I need one half of the cage for a split needle bearing in a two-stroke big end. It spaces and guides nine rollers and must keep them in when handled loose. Gas load bypasses it.

Measure from the crank-pin axis and the mid-width plane. The pin is 34 mm h5, with 1 mm fillets into webs at ±10.5 mm. The rod bore round the cage is 42 mm G6, hardened and ground. Rollers are 4 mm in diameter and 16.8 mm long with 0.7 mm edge radii, and their axes run at 19 mm radius. An identical half meets this one on a plane through the pin axis. Leave at least 0.2 mm of total side float.

Everything orbits at 40 mm radius and 8,000 rpm, so the half sees 28,000 m/s² in a direction that turns relative to it. Lubrication is oil mist, at -40 to 150 °C. We need 6,000 a year.

The half is thrown outward, so the rod bore guides it: 41.9 mm outside after plating, 0.11 to 0.15 mm under the bore. That fit also limits bending and holds the flat split faces together without a joint.

I turn it from 42CrMo4 tube already at 36 to 40 HRC, since an open half would move in a quench, and add 15 µm of silver for running against the bore.

Pockets are 4.15 × 17.1 mm, with relieved corners clear of the roller's edges. An inner channel reaches past the pitch circle, so the bars guide each roller only near its ends. A 19.3° pitch leaves 2.1 mm of bar beside each split, where an even 20° would leave 1.2 mm.

Outer lugs 3.96 mm apart let a roller snap in from outside; inner lugs 3.86 mm apart stop it. The silver closes both gaps by 0.03 mm. The rim bevels, 1.5 × 1 mm, clear the pin's fillets.

The part in CadQuery (millimetres):

```python
"""Half cage."""

from math import radians, sqrt, tan
import cadquery as cq

PIN_D = 34
BORE_D = 42
ROLLER_D = (BORE_D - PIN_D) / 2
ROLLER_L = 16.8
ROLLERS = 9  # in each half
PITCH = 19.3  # degrees; leaves a wider bar at each split
ANGLES = [PITCH * (i - ROLLERS // 2) for i in range(ROLLERS)]
SILVER = 0.015
WIDTH = 20.7 - 2 * SILVER  # ISO 3030: 0.2 to 0.8 under the nominal width
OUTER_R = 20.95 - SILVER  # close in the bore, which limits how far a half can bend
INNER_R = 17.5
RIM_CHAMFER = 0.2
BEVEL_W = 1.5
BEVEL_H = 1
CHANNEL_R = 19.7
CHANNEL_W = 10.6
CHANNEL_ANGLE = 45
CHANNEL_FILLET = 2.5
CHANNEL_FLOOR = CHANNEL_W - 2 * (CHANNEL_R - INNER_R) / tan(radians(CHANNEL_ANGLE))
GROOVE_R = 1.2
INNER_GROOVE = 0.08  # deep
OUTER_GROOVE = 0.02  # deep
SPLIT_GAP = 2 * SILVER  # the plated halves butt to a full ring
SPLIT_CHAMFER = 0.5
TRIM_L = 0.8
TRIM_ANGLE = 30
POCKET_W = ROLLER_D + 0.15  # between the guide faces
POCKET_L = ROLLER_L + 0.3
GUIDE_Z = 5.35  # the guide faces run from here to the corners
CORNER_R = 0.8  # a little over the smallest cutter
RELIEF = 0.2  # of each corner into the bar, clear of the roller's edge
NOTCH_W = 4.5  # over the oil notches
NOTCH_L = 5.6  # at their full width
LUG_SLOPE = 20
OUTER_LUG_Z = 4.2
OUTER_LUG_L = 1.4
OUTER_LUG_GAP = ROLLER_D - 0.04
OUTER_LUG_FOOT = 19.8  # from the axis
OUTER_LUG_TIP = 20.3  # from the axis
LEAD_IN_R = 20.5  # from the axis
LEAD_IN_ANGLE = 12
INNER_LUG_Z = 6.3
INNER_LUG_L = 0.6
INNER_LUG_GAP = ROLLER_D - 0.14
INNER_LUG_TOP = 17.8  # from the axis


def lug(z, length, gap):
    """The four corners of a lug on a pocket's flank."""
    foot = length / 2 + (POCKET_W - gap) / 2 / tan(radians(LUG_SLOPE))
    return [(POCKET_W / 2, z - foot), (gap / 2, z - length / 2), (gap / 2, z + length / 2), (POCKET_W / 2, z + foot)]


def pocket_quarter(start_r, inner_lugs):
    """A quarter of a pocket, from start_r out: oil notch, lugs, guide face and relieved corner."""
    flank = [(NOTCH_W / 2, NOTCH_L / 2), *lug(OUTER_LUG_Z, OUTER_LUG_L, OUTER_LUG_GAP)[1:]]
    if inner_lugs:
        flank += lug(INNER_LUG_Z, INNER_LUG_L, INNER_LUG_GAP)
    corner_y = POCKET_W / 2 + RELIEF - CORNER_R
    corner_z = POCKET_L / 2 - CORNER_R
    relief_z = corner_z - sqrt(CORNER_R**2 - (CORNER_R - RELIEF) ** 2)  # where the relief leaves the guide face
    return (
        cq.Workplane("YZ", origin=(start_r, 0, 0))
        .polyline([(0, 0), (NOTCH_W / 2, 0), *flank, (POCKET_W / 2, relief_z)])
        .threePointArc((corner_y + CORNER_R, corner_z), (corner_y, POCKET_L / 2))
        .lineTo(0, POCKET_L / 2)
        .close()
        .extrude(BORE_D / 2 - start_r)
        .edges("|X")
        .filter(lambda e: e.Center().y > ROLLER_D / 2 and 0.01 < e.Center().z < relief_z - 0.01)
        .fillet(CORNER_R)
    )


def pocket_room():
    """The room of the pocket that lies on +X."""
    mouth = OUTER_LUG_GAP / 2 + (BORE_D / 2 - LEAD_IN_R) * tan(radians(LEAD_IN_ANGLE))
    room = pocket_quarter(PIN_D / 2, inner_lugs=True)
    # Clear above the inner lugs
    room = room.union(pocket_quarter(INNER_LUG_TOP, inner_lugs=False))
    # Clear below the outer lugs, and give them a lead-in
    room = room.union(
        cq.Workplane("XY")
        .polyline([(PIN_D / 2, 0), (BORE_D / 2, 0), (BORE_D / 2, mouth), (LEAD_IN_R, OUTER_LUG_GAP / 2),
                   (OUTER_LUG_TIP, OUTER_LUG_GAP / 2), (OUTER_LUG_FOOT, POCKET_W / 2), (PIN_D / 2, POCKET_W / 2)])
        .close()
        .extrude(GUIDE_Z)
    )
    return room.mirror("XY", union=True).mirror("XZ", union=True)


top, joint = WIDTH / 2, SPLIT_GAP / 2

# Ring: bevelled rims, the channel, and a fine groove at each row of lugs
section = [(OUTER_R, top - RIM_CHAMFER), (OUTER_R - RIM_CHAMFER, top),
           (INNER_R + BEVEL_W, top), (INNER_R, top - BEVEL_H), (INNER_R, CHANNEL_W / 2),
           (CHANNEL_R, CHANNEL_FLOOR / 2)]
cage = (
    cq.Workplane("XZ")
    .polyline(section + [(r, -z) for r, z in reversed(section)])
    .close()
    .revolve(360, (0, 0), (0, 1))
    .edges("%CIRCLE")
    .filter(lambda e: abs(e.radius() - CHANNEL_R) < 1e-4)
    .fillet(CHANNEL_FILLET)
)
inner_groove_r = INNER_R + INNER_GROOVE - GROOVE_R
outer_groove_r = OUTER_R - OUTER_GROOVE + GROOVE_R
grooves = (
    cq.Workplane("XZ")
    .pushPoints([(inner_groove_r, INNER_LUG_Z), (inner_groove_r, -INNER_LUG_Z),
                 (outer_groove_r, OUTER_LUG_Z), (outer_groove_r, -OUTER_LUG_Z)])
    .circle(GROOVE_R)
    .revolve(360, (0, 0), (0, 1))
)
cage = cage.cut(grooves)

# Split faces, with their outer edges and corners trimmed
cage = cage.intersect(cq.Workplane("YZ", origin=(joint, 0, 0)).rect(BORE_D, BORE_D).extrude(BORE_D))
edge_trim = (
    cq.Workplane("XY")
    .polyline([(joint, OUTER_R - SPLIT_CHAMFER), (joint + SPLIT_CHAMFER, OUTER_R), (joint, OUTER_R)])
    .close()
    .extrude(top, both=True)
)
corner_trim = (
    cq.Workplane("XZ")
    .polyline([(joint, top - TRIM_L * tan(radians(TRIM_ANGLE))), (joint + TRIM_L, top), (joint, top)])
    .close()
    .extrude(OUTER_R, both=True)
)
cage = cage.cut(edge_trim).cut(edge_trim.mirror("XZ"))
cage = cage.cut(corner_trim).cut(corner_trim.mirror("XY"))

# Pockets
pocket = pocket_room()
for angle in ANGLES:
    cage = cage.cut(pocket.rotate((0, 0, 0), (0, 0, 1), angle))

result = cage
```
